A rotary shot valve has a hollow brass drum, open at one end, which needs a closure that is also its second bearing journal. The drum's bore is 24 mm, and the closure may fill its last 3 mm. From the closure's inner face, a plain acetal bush for a 10 mm journal lies between 4.5 and 12.5 mm, with a wiper in its first 3 mm; nothing may stand out past 12.5. The valve swings through 90 degrees in a quarter of a second, and only its own weight and a little shot rest on the journal. Abrasive dust is present on the drum's side.

Disc and journal are one turned piece, because a joint between them could only add run-out. The disc is 3 mm thick and 23.97 mm across: 0.03 under the drum's bore, a gap that suits retaining compound. With so little load the bonded rim is ample, and no screw head stands where shot passes.

The journal is 9.95 mm, to run freely in the bush and under the wiper. It ends 12 mm from the inner face, half a millimetre inside the limit, so it uses nearly the whole bush and can't rub on what lies beyond.

I keep to brass C360. It matches the drum, so the bond sees no difference in expansion; it resists rust, and steel dust isn't drawn to it. Half-millimetre chamfers at the disc's inner edge and the journal's tip lead it into drum and bush. It is turned from bar, parted off and faced.

CAD program (CadQuery, mm):

```python
"""Valve end. Closes the cup, and is its second journal"""

import cadquery as cq

LEAD_IN = 0.5
SLIDE_FIT = 0.03
NOZZLE_L = 24
NOZZLE_WALL = 1.5
DIPPER_BORE = 24
VALVE_GAP = 1.5
VALVE_END_T = 3
VALVE_HALF = NOZZLE_L / 2 + NOZZLE_WALL + VALVE_GAP
VALVE_STUB_D = 10
VALVE_BUSH_L = 8
VALVE_BUSH_X = VALVE_HALF + VALVE_END_T + VALVE_GAP
FEED_BLOCK_X = VALVE_BUSH_X + VALVE_BUSH_L

r, stub, end = (DIPPER_BORE - SLIDE_FIT) / 2, (VALVE_STUB_D - 0.05) / 2, FEED_BLOCK_X - VALVE_HALF - 0.5

result = (
    cq.Workplane("XY")
    .circle(r)
    .extrude(VALVE_END_T)
    .faces("<Z")
    .chamfer(LEAD_IN)
    .union(
        cq.Workplane("XY")
        .circle(stub)
        .extrude(end)
        .faces(">Z")
        .chamfer(LEAD_IN)
    )
)
```
